Please design the upper end wall of a sealed steel box that holds mains devices outdoors (IP54, -25 to 40 °C). It also completes the box's front rim, on which a foam gasket seals.

Sizes are in mm: x from the centre line, z from the inner face of the box's back, y = 0 at the ends of two slots in that back.

- **Slots:** 10.3 wide at x = ±40, through 1.5 mm sheet, open upward.
- **Box:** a channel of 1.5 mm steel, 257 wide inside, reaching up to y = 24.5. Its side rims lie at z = 92.5 to 94. The gap between them is 224, and 226 above y = -16.5, which leaves a 1 mm step on each side.
- **Gasket:** on the rim's face at z = 94, 4 wide, inner edge at y = -16. An eye 15 across surrounds an M4 cover screw at (0, -9). The foam presses with 225 × 4 mm² × 35 kPa = 32 N.

Yearly need: 4,000.

The wall has to find its own place for welding and give the gasket an unbroken face. It is 1.5 mm DX51D, the box's own gauge, laser cut with one bend and welded in all round. Zinc-rich paint and powder then cover the bared seams.

Two tabs, 10 mm wide, drop into the slots and stop at their ends. They are 1.2 mm long, so they do not stand out behind the 1.5 mm back. The flange is 225.7 mm wide and lands on both rim steps, so the wall cannot tilt while it is welded.

The flange is 18 mm deep. The bend's outer radius takes 3 mm, and the remaining 15 mm is flat, just enough for the eye round the screw. A 5.4 mm hole there takes a clinch nut.

The wall is 256.7 mm wide in a 257 mm channel, a gap of 0.15 mm a side that a weld closes easily. Beside the flange it ends 0.15 mm below the side rims.

The model, in FreeCAD:

```python
"""Ceiling."""

import math

import FreeCAD as App
import Part
from FreeCAD import Vector

STEEL = 1.5
SEAM = 0.3
BODY_W = 260
RIM_Z = 97
RIM_W = 18
TAB_XS, TAB_W, RIM_STEP = (-40, 40), 10, 1  # tabs in the back and steps in the rim stop the wall for welding
BACK_Z = 2 * STEEL
CLINCH_HOLE = 5.4
OPENING_W = BODY_W - 2 * RIM_W
RIM_SCREW_IN = 10.5

WALL_W, FLANGE_W = BODY_W - 2 * STEEL - SEAM, OPENING_W + 2 * RIM_STEP - SEAM


def end_wall(fold_from):
    """Closes an end of the body, welded all round; its flange, folded up from x = fold_from on, completes the rim. Its outer face is y = 0 (1.5 in the brief), and y runs down into the box; the back's inner face is z = 3 (0 in the brief)."""
    fold = FLANGE_W / 2 - fold_from
    fold_z = RIM_Z - 2.5 * STEEL

    wall = Part.makeBox(WALL_W, STEEL, RIM_Z - STEEL - BACK_Z - SEAM / 2, Vector(-WALL_W / 2, 0, BACK_Z))
    wall = wall.makeFillet(STEEL, [e for e in wall.Edges if e.BoundBox.YLength > STEEL / 2])
    tab_h = 2 * (STEEL - SEAM)
    tabs = [Part.makeBox(TAB_W, STEEL, tab_h, Vector(x - TAB_W / 2, 0, BACK_Z - tab_h / 2)) for x in TAB_XS]
    wall = wall.multiFuse(tabs)
    wall = wall.cut(Part.makeBox(fold + 2 * SEAM, RIM_W, RIM_W, Vector(fold_from - SEAM, 0, fold_z)))

    # Section of the bent sheet
    def point(y, z):
        return Vector(fold_from, y, z)

    bend_y, bend_z = 2 * STEEL, RIM_Z - 2 * STEEL
    outer, inner = 2 * STEEL, STEEL
    c = math.sqrt(0.5)
    section = Part.Wire([
        Part.makeLine(point(0, fold_z), point(0, bend_z)),
        Part.Arc(point(0, bend_z), point(bend_y - outer * c, bend_z + outer * c), point(bend_y, RIM_Z)).toShape(),
        Part.makeLine(point(bend_y, RIM_Z), point(RIM_W, RIM_Z)),
        Part.makeLine(point(RIM_W, RIM_Z), point(RIM_W, RIM_Z - STEEL)),
        Part.makeLine(point(RIM_W, RIM_Z - STEEL), point(bend_y, RIM_Z - STEEL)),
        Part.Arc(point(bend_y, RIM_Z - STEEL), point(bend_y - inner * c, bend_z + inner * c), point(STEEL, bend_z)).toShape(),
        Part.makeLine(point(STEEL, bend_z), point(STEEL, fold_z)),
        Part.makeLine(point(STEEL, fold_z), point(0, fold_z)),
    ])
    flange = Part.Face(section).extrude(Vector(fold, 0, 0))
    flange = flange.cut(Part.makeCylinder(CLINCH_HOLE / 2, STEEL, Vector(0, RIM_SCREW_IN, RIM_Z - STEEL)))
    return wall.fuse(flange).removeSplitter()


result = end_wall(-FLANGE_W / 2)
Part.show(result)
```
